- One of three planets in the fast stage of a small gearbox, running both ways.
- It meshes with a 9-tooth sun, shift +0.3, and a fixed 63-tooth ring, shifted 0.3 inward. Both are module 0.5, 20°, on one axis.
- It turns on a hardened 3 m6 pin, 9 mm from that axis.
- Along the axis, from a fixed plate's face at 0: the pin's end is at 0.8 mm, the sun ends at 4.8, and the turning carrier's face is at 5.3.
- Load at the peak: 34 N at each of the two meshes. Speed on the pin: 1,050 rpm.
- Greased for life, in air from -20 to 80 °C.
- 30,000 a year.

Sun and ring leave one tooth count: (63 - 9) / 2 = 27. A shift of -0.3 answers the sun's +0.3 and keeps the centre distance at 9 mm.

A width of 5 mm leaves 0.3 mm of end play between plate and carrier. The sun covers 4.6 mm of it, about 4.1 at full tooth height after the chamfers. At 34 N the tooth root sees around 50 MPa. Acetal would be quieter but has no margin for that at 80 °C, so the gear is 16MnCr5, turned, hobbed and case-hardened.

The bore is ground to 3.04 mm after hardening and runs straight on the greased pin. Both meshes push the same way, so the pin carries 68 N over about 3.8 mm of length: 6 MPa, at 0.16 m/s. That needs no needle bearing or bush. Teeth are cut 0.025 mm thin for backlash, and their ends have 0.2 mm chamfers to help the gear into mesh.

The model, in CadQuery:

```python
"""First planet gear. Its origin is on the pin's axis, at the gear's end toward the fixed plate, drawn 0.2 mm off the plate's face."""

import math
import cadquery as cq

LEAD_IN = 0.3  # chamfer of the bore's ends
MODULE, PRESSURE_ANGLE, SHIFT = 0.5, 20, 0.3  # the sun is shifted out, planets and ring in
PLANET1_TEETH = 27
BACKLASH = 0.025  # off each wheel's tooth
ROOT_ROUND = 0.1
TOOTH_CHAMFER = 0.2
PLANET1_W, PLANET1_BORE = 5, 3.04


def polar(r, angle):
    return r * math.cos(math.radians(angle)), r * math.sin(math.radians(angle))


def tip_d(teeth, shift):
    return MODULE * (teeth + 2 + 2 * shift)


def root_d(teeth, shift):
    return MODULE * (teeth - 2.5 + 2 * shift)


def flank(teeth, shift, thinned, inner, outer, steps=4):
    """(radius, half angle) along an involute flank; it is radial inside the base circle."""
    alpha = math.radians(PRESSURE_ANGLE)
    base = MODULE * teeth / 2 * math.cos(alpha)
    at_base = (math.pi / 2 + 2 * shift * math.tan(alpha) - thinned / MODULE) / teeth + math.tan(alpha) - alpha
    last = math.sqrt((outer / base) ** 2 - 1)
    rolls = [last * math.sqrt(k / steps) for k in range(steps + 1)]
    points = [(base * math.hypot(1, t), math.degrees(at_base - t + math.atan(t))) for t in rolls]
    return [(inner, math.degrees(at_base)), *points]


def toothed(teeth, shift, thinned, root, tip, rounded=ROOT_ROUND):
    """Outline of a spur gear with a tooth on +x."""
    side, step = flank(teeth, shift, thinned, root / 2 + rounded, tip / 2), 360 / teeth
    foot_r, foot_angle = side[0]
    outline = cq.Workplane("XY").moveTo(*polar(foot_r, -foot_angle))
    for k in range(teeth):
        left, right = ([polar(r, k * step + way * a) for r, a in side] for way in (-1, 1))
        outline = (
            outline.lineTo(*left[1])
            .spline(left[2:], includeCurrent=True)
            .threePointArc(polar(tip / 2, k * step), right[-1])
            .spline(right[-2:0:-1], includeCurrent=True)
            .lineTo(*right[0])
            .threePointArc(polar(root / 2, (k + 0.5) * step), polar(foot_r, (k + 1) * step - foot_angle))
        )
    return outline.close()


teeth = PLANET1_TEETH
bore = PLANET1_BORE
width = PLANET1_W
thinned = BACKLASH

tip = tip_d(teeth, -SHIFT)
blank = (
    cq.Workplane("XY")
    .circle(tip / 2)
    .circle(bore / 2)
    .extrude(width)
    .edges("%CIRCLE")
    .edges(cq.selectors.RadiusNthSelector(0))
    .chamfer(LEAD_IN)
    .edges("%CIRCLE")
    .edges(cq.selectors.RadiusNthSelector(-1))
    .chamfer(TOOTH_CHAMFER)
)
outline = toothed(teeth, -SHIFT, thinned, root_d(teeth, -SHIFT), tip + 0.04)

result = blank.intersect(outline.extrude(width))
```
